A small free wheel measures the path of a window cleaning robot, and this part carries it in damp air. Counted along the axis from the wheel's middle, in mm, the wheel's plastic hub has a 3.14 bore to ±7.5, flared from there to its ends at ±9.25, and must turn with it; plain bearings with a 3.15 bore lie from 9.5 to 13.5 on both sides, and a ring magnet with a 3.0 bore sits from 18.2 to 21.2 on one side. The wheel is pressed on the glass with up to 2.6 N and turns at about 40 rpm. The plant needs 120,000 a year.

The load is tiny: 1.3 N at 11.5 mm gives 15 N mm, or 6 MPa on a 2.96 mm pin. The bores set the diameter, and damp air sets the material, stainless steel.

One diameter of 2.96 mm serves both other fits. It runs with 0.19 mm of play in the bearings and enters the magnet with 0.04 mm, enough for glue. Under the hub a knurl of 3.2 mm, 15 mm long, bites into the 3.14 mm bore and carries the wheel round without a key. The bearings go on from the two ends, so the knurl never has to pass them.

The pin is 36 mm long and ends 0.9 mm beyond one bearing and 0.4 mm beyond the magnet. At this number it is cropped from wire, its ends are squared in one blow, and the journals are ground together so that they line up.

The model, in build123d:

```python
"""Axle."""

import math
from build123d import *

SIDES = (-1, 1)
RIB_DRAFT = 0.7
WHEEL_W = 15
AXLE_D, AXLE_KNURL_D, AXLE_L, AXLE_X = 2.96, 3.2, 36, -14.4
ON_FLOOR = (Align.CENTER, Align.CENTER, Align.MIN)


def slope(angle):
    return math.tan(math.radians(angle))


def pegs(places, root, tip, d, mode=Mode.ADD, draft=RIB_DRAFT):
    """Round bosses or cored holes, d across at the tip and wider at the root."""
    wide = d + 2 * abs(tip - root) * slope(draft)
    low, high = (wide, d) if tip > root else (d, wide)
    with Locations(*[(x, y, min(root, tip)) for x, y in places]):
        if draft:
            Cone(low / 2, high / 2, abs(tip - root), align=ON_FLOOR, mode=mode)
        else:
            Cylinder(d / 2, abs(tip - root), align=ON_FLOOR, mode=mode)


def axle_knurl():
    """Where the knurl under the hub starts and ends, from the axle's short end."""
    return [s * WHEEL_W / 2 - AXLE_X for s in SIDES]


with BuildPart() as axle:
    pegs([(0, 0)], 0, AXLE_L, AXLE_D, draft=0)
    chamfer(axle.edges().filter_by(GeomType.CIRCLE), 0.2)
    pegs([(0, 0)], *axle_knurl(), AXLE_KNURL_D, draft=0)

result = axle.part
```
